Design the pivot on which a small contact plate rocks in a car's window switch. It also feeds the plate from a pin. x = 0 is the plate's valley, y = 0 its middle line, z = 0 the plastic floor (mm).

- The plate rocks on a line at x = 1.6, z = 4.0. It is 0.6 thick, rises toward +x at 35° at rest and 29° when tipped, and must fall back freely.
- It is 3.6 wide at the pivot, between edge notches 0.9 long, and 5.8 wide beside them. The pivot must keep it from sliding or slewing.
- Two posts stand at x = -6, y = -1.5 and -5.5: a 1.8 pin tail, to be riveted, and a 2.0 plastic peg. In half the positions they change places.
- Pillars at x = -6 leave y = -8.6 to 1.6 free; a grounded bar crosses there at z = 2.7.
- The next plate's middle line is 7 away.
- A plunger presses with up to 5.6 N; current is 10 A.
- 800,000 a year.

The pivot is also a conductor, so it is stamped from 0.6 mm brass and silver plated, in one piece from pin to plate.

The foot has two equal 1.9 mm holes, 4 mm apart. Either takes the pin's tail, and the other is pressed onto the peg, which stops it turning. One stamping therefore serves all eight positions.

The upright ends in a fork 6 mm wide, which leaves 1 mm to its neighbour. The plate lies in a 4 mm gap, and two prongs 1.7 mm high stand in its notches. A knee 1.4 mm below the fork's floor leans the fork 25° back toward the valley. The prongs then stand within 10° of square to the plate, so it hangs close to the fulcrum and needn't rub up the prongs to fall back.

The lean stays below 29°, the tipped plate's slope. A steeper fork floor would move the contact to its other edge and shift the fulcrum.

CAD program (OpenSCAD, mm):

```openscad
/* Support. Its foot lies on the plastic floor, which is at z = 2.3 here and at z = 0 in the brief. */

$fn = 96;

HEIGHT = 19.6;
ROW_Y = 11;
FLOOR_Z = 2.3;
PIN_DX = 6;
PIN_Y = 9;
TAIL_D = 1.8;
CAP_W = 20;
LANE = 3.5;
// strip; slack of what is staked
T = 0.6;
BEND_R = 0.6;
CORNER = 0.3;
SLACK = 0.1;
PAD_EDGE = 1.5 * TAIL_D;
FULCRUM_X = 1.6;
FULCRUM_Z = 6.3;
FORK_W = 6;
FORK_GAP = 4;
PRONG_H = 1.7;
// a motor's fork leans toward the valley, so that the plate hangs close to its fulcrum; the bend, below the fork's floor
FORK_LEAN = 25;
FORK_KNEE = 1.4;

PIN_HOLE_D = TAIL_D + SLACK;
FOOT_HOLES = [[-PIN_DX, PIN_Y - ROW_Y - LANE], [-PIN_DX, ROW_Y - PIN_Y - LANE]]; // one for the pin, one for a peg

BEND_STEPS = 24; // facets of a bend
EPS = 0.01;

function unit(v) = v / norm(v);
function reversed(v) = [for (i = [len(v) - 1 : -1 : 0]) v[i]];

// The path moved to its left, with mitred corners.
function side(path, distance) =
    let (
        last = len(path) - 1,
        normals = [
            for (i = [0 : last - 1])
                let (way = unit(path[i + 1] - path[i])) [-way.y, way.x]
        ]
    )
    [
        for (i = [0 : last])
            let (m = normals[max(i - 1, 0)], n = normals[min(i, last - 1)])
            path[i] + (m + n) * (distance / (1 + m * n))
    ];

// The path moved to its left, with round bends about shared centres.
function bent_side(path, distance) =
    let (
        last = len(path) - 1,
        moved = side(path, distance),
        centres = side(path, BEND_R + T / 2),
        r = BEND_R + T / 2 - distance,
        headings = [
            for (i = [0 : last - 1])
                let (way = path[i + 1] - path[i]) atan2(way.y, way.x)
        ]
    )
    [
        moved[0],
        for (i = [1 : last - 1], k = [0 : BEND_STEPS])
            let (a = headings[i - 1] + (headings[i] - headings[i - 1]) * k / BEND_STEPS - 90)
            centres[i] + r * [cos(a), sin(a)],
        moved[last]
    ];

// A strip bent along its middle line, with all bends to the left.
module bent(path) {
    rotate([90, 0, 0])
        linear_extrude(2 * CAP_W, center = true)
            polygon(concat(bent_side(path, T / 2), reversed(bent_side(path, -T / 2))));
}

// The stamped outline of the foot, as a tall block.
module foot_plan(holes, end) {
    x = holes[0].x;
    y0 = holes[0].y;
    y1 = holes[1].y;
    linear_extrude(HEIGHT)
        difference() {
            // rounds outer and inner corners alike
            offset(r = CORNER) offset(r = -2 * CORNER) offset(delta = CORNER)
                union() {
                    translate([x + TAIL_D, -FORK_W / 2])
                        square([end - x - TAIL_D, FORK_W]);
                    translate([x - PAD_EDGE, y0 - PAD_EDGE])
                        square([2 * PAD_EDGE, y1 - y0 + 2 * PAD_EDGE]);
                }
            for (hole = holes)
                translate(hole) circle(d = PIN_HOLE_D);
        }
}

// The fork's floor; a plate rocks on one edge of it
module on_floor() {
    translate([FULCRUM_X, 0, FULCRUM_Z])
        rotate([0, -FORK_LEAN, 0])
            children();
}

// A point of the floor's frame, as [x, z] of the part
function floor_point(x, z) = [
    FULCRUM_X + x * cos(FORK_LEAN) - z * sin(FORK_LEAN),
    FULCRUM_Z + x * sin(FORK_LEAN) + z * cos(FORK_LEAN)
];

// It leans back over its foot, from a knee
heel = FOOT_HOLES[0].x - PAD_EDGE;
z = FLOOR_Z + T / 2;
knee = floor_point(T / 2, -FORK_KNEE);
top = floor_point(T / 2, PRONG_H);
fork_path = [[heel - EPS, z], [FULCRUM_X + T / 2, z], knee, top];

// What a round takes off an upper right corner at the origin
module corner_waste() {
    translate([-CORNER, -CORNER])
        difference() {
            square(CORNER + EPS);
            circle(CORNER);
        }
}

// The gap between the prongs, and the rounds of their tips
module gap() {
    rotate([90, 0, 90])
        linear_extrude(4 * T, center = true) {
            translate([-FORK_GAP / 2, 0])
                square([FORK_GAP, 2 * PRONG_H]);
            for (m = [0, 1])
                mirror([m, 0]) {
                    translate([FORK_W / 2, PRONG_H]) corner_waste();
                    translate([FORK_GAP / 2, PRONG_H]) mirror([1, 0]) corner_waste();
                }
        }
}

difference() {
    intersection() {
        bent(fork_path);
        foot_plan(FOOT_HOLES, FULCRUM_X + 2);
    }
    on_floor() gap();
}
```
